Four posts hold up the roof of a light show drone. Each also serves as the nut for a bolt that clamps one of its arms. Datum: the top face of the frame plate on which the post stands.

- From below, an M3 bolt rises 5 mm above the datum.
- The roof's underside rests on the post at 28.5 mm. An M3 screw from above reaches 4.8 mm down into it.
- The lower bolt is tightened from below while someone keeps the post from turning.
- In a hard landing the arm pulls on the lower bolt with about 460 N.
- The roof comes off often for service; the lower joint must stay tight when it does.
- Damp night air. 20,000 a year.

The post has to be held against turning, so I start from hexagon bar, 5.5 mm across flats, which fits a common spanner. The bar is sawn, faced to 28.5 mm, tapped and anodised. Nothing needs turning along its length.

Aluminium 6061-T6 is strong enough for the thread. Over 5 mm of engagement an M3 thread shears on roughly 28 mm², so 460 N makes about 16 MPa.

Both ends are tapped M3 to 6.5 mm, deeper than either screw reaches, in holes drilled 8.5 mm deep to give the tap room. That leaves 11.5 mm solid in the middle, so the two screws can never meet. The corners are broken by 0.3 mm at both ends.

Undoing the roof screw drags the post the way that unscrews it from the lower bolt, and under the roof no spanner can hold it. The hexagon doesn't help there, so the lower thread takes a drop of medium thread locker, which must cure before the roof screw is first undone. The roof screw gets only a dry locking patch and is tightened less than the lower bolt, so that it always gives first.

The part in CadQuery (millimetres):

```python
"""Shell post."""

import math

import cadquery as cq

HEX_FLATS, HEX_CORNERS, POST_L = 5.5, 6.4, 28.5
TAP_DEPTH, TAP_DRILL, DRILL_DEPTH, EDGE_BREAK = 6.5, 2.5, 8.5, 0.3

rod = (
    cq.Workplane("XY")
    .circle(HEX_CORNERS / 2)
    .extrude(POST_L)
    .edges("%CIRCLE")
    .chamfer(EDGE_BREAK)
)

corner_radius = HEX_FLATS / 2 / math.cos(math.radians(30))
corners = [
    (
        corner_radius * math.cos(math.radians(angle)),
        corner_radius * math.sin(math.radians(angle)),
    )
    for angle in range(0, 360, 60)
]
rod = rod.intersect(cq.Workplane("XY").polyline(corners).close().extrude(POST_L))

tapped_hole = (
    cq.Workplane("XY")
    .circle(3 / 2)
    .extrude(TAP_DEPTH)
    .union(cq.Workplane("XY").circle(TAP_DRILL / 2).extrude(DRILL_DEPTH))
)

result = rod.cut(tapped_hole).cut(tapped_hole.mirror("XY").translate((0, 0, POST_L)))
```
